Air from the dust collector's fan reaches the filter cartridge through an upright round head, which also carries the cartridge. The datum is the filter's vertical axis and the centre height of the air duct.

- The duct comes in from one side. It is an upright oval, 250 × 100 mm outside, in 1.5 mm sheet.
- A cap closes the top. Inside, it is 374 mm across with a 3 mm corner radius and a 24 mm skirt, and its ceiling is 153 mm up.
- The cartridge enters from below. Its end ring is 370 mm across, with its top 148 mm down. Above that stands a collar of 362 mm, with four M5 weld nuts 141 mm down. They are evenly spaced round its outside and stand 4 mm out from it.
- A foam seal round the collar, 130.5 mm down, is 9 mm wide and 6.5 mm high. It needs 2 mm of squeeze.

The filter weighs an estimated 16 kg and hangs from the duct, whose joint is 243 mm from the axis. Pressure stays below 1,700 Pa. Static must pass from cartridge to head. 2,000 a year.

The head is a plain cylinder, rolled from laser-cut 1 mm DC01 and seam-welded. The duct's opening and the screw holes are cut while the sheet is flat, which is simpler than cutting a finished shell.

The bore is 371 mm. That squeezes the foam to (371 − 362)/2 = 4.5 mm and leaves 0.5 mm round the end ring and outside the weld nuts, so the screws draw the wall in no further than that. The lower edge reaches 9 mm down over that ring and guides the cartridge in. Four 5.5 mm holes, 16 mm above the edge, take its screws.

The oval opening is 247 × 97 mm, the duct's inside. It starts about 2.5 mm above the seal, so the foam lies on unbroken wall, and it ends below the cap's skirt. The shell is 308.7 mm high, so its top edge seats in the cap's rounded corner.

Pressure stresses the wall by only 0.0017 × 185.5/1 = 0.3 MPa. The hanging filter adds 160 × 243/250 = 156 N of push and pull over the duct's height. The powder coat is masked to earth the cartridge.

The part in build123d (millimetres):

```python
"""Filter head. Its axis is z, and its lower edge lies on z = 0, 157 mm below the duct's centre; the duct comes in from +x.
DUCT_Z, PACK_Z, HEAD_Z, HEAD_TOP and SPIGOT_Z are heights above the floor."""

import math
from build123d import *

SHEET, THIN = 1.5, 1  # gauges
SPUN_CORNER = 3
NEST_PLAY = 0.5  # a side, where rolled and spun pieces go into each other
DUCT_H = 250
DUCT_W = 100
DUCT_Z = 1671
FILTER_R = 185
FILTER_L = 975
END_RING_H = 15
HEAD_R = FILTER_R + NEST_PLAY + THIN
PACK_Z, PACK_L = 517, FILTER_L + 2 * END_RING_H
HEAD_Z = 1514
HEAD_TOP = 1824
HEAD_H = HEAD_TOP - HEAD_Z - SPUN_CORNER + math.sqrt(NEST_PLAY * (2 * SPUN_CORNER - NEST_PLAY))  # the shell's edge seats in the cap's corner
SPIGOT_Z = PACK_Z + PACK_L + THIN
SPIGOT_SCREW_UP, SPIGOT_TURNS = 7, range(60, 360, 90)
CLEAR = {3: 3.4, 4: 4.5, 5: 5.5, 6: 6.6, 8: 9, 10: 11}
UP = (Align.CENTER, Align.CENTER, Align.MIN)


def on_wall(r, turn, z):
    """A place on an upright cylinder: z outward, y up, x anticlockwise along the wall."""
    return Rot(0, 0, turn) * Plane(origin=(r, 0, z), x_dir=(0, 1, 0), z_dir=(1, 0, 0)).location


def oval(plane, grow=0.0):
    """The air duct's outside, grown all round."""
    with BuildSketch(plane) as outline:
        SlotOverall(DUCT_H + 2 * grow, DUCT_W + 2 * grow, rotation=90)
    return outline.sketch


def spigot_holes(r, z):
    """The places of the cartridge's screws, z outward; its collar stands at the height z."""
    return [on_wall(r, turn, z + SPIGOT_SCREW_UP) for turn in SPIGOT_TURNS]


with BuildPart() as head:
    Cylinder(HEAD_R, HEAD_H, align=UP, rotation=(0, 0, 90))
    Cylinder(HEAD_R - THIN, HEAD_H, align=UP, rotation=(0, 0, 90), mode=Mode.SUBTRACT)
    extrude(oval(Plane.YZ.shift_origin((0, 0, DUCT_Z - HEAD_Z)), -SHEET), amount=2 * FILTER_R, mode=Mode.SUBTRACT)
    with Locations(*spigot_holes(HEAD_R, SPIGOT_Z - HEAD_Z)):
        Hole(CLEAR[5] / 2, 2 * THIN)

result = head.part
```
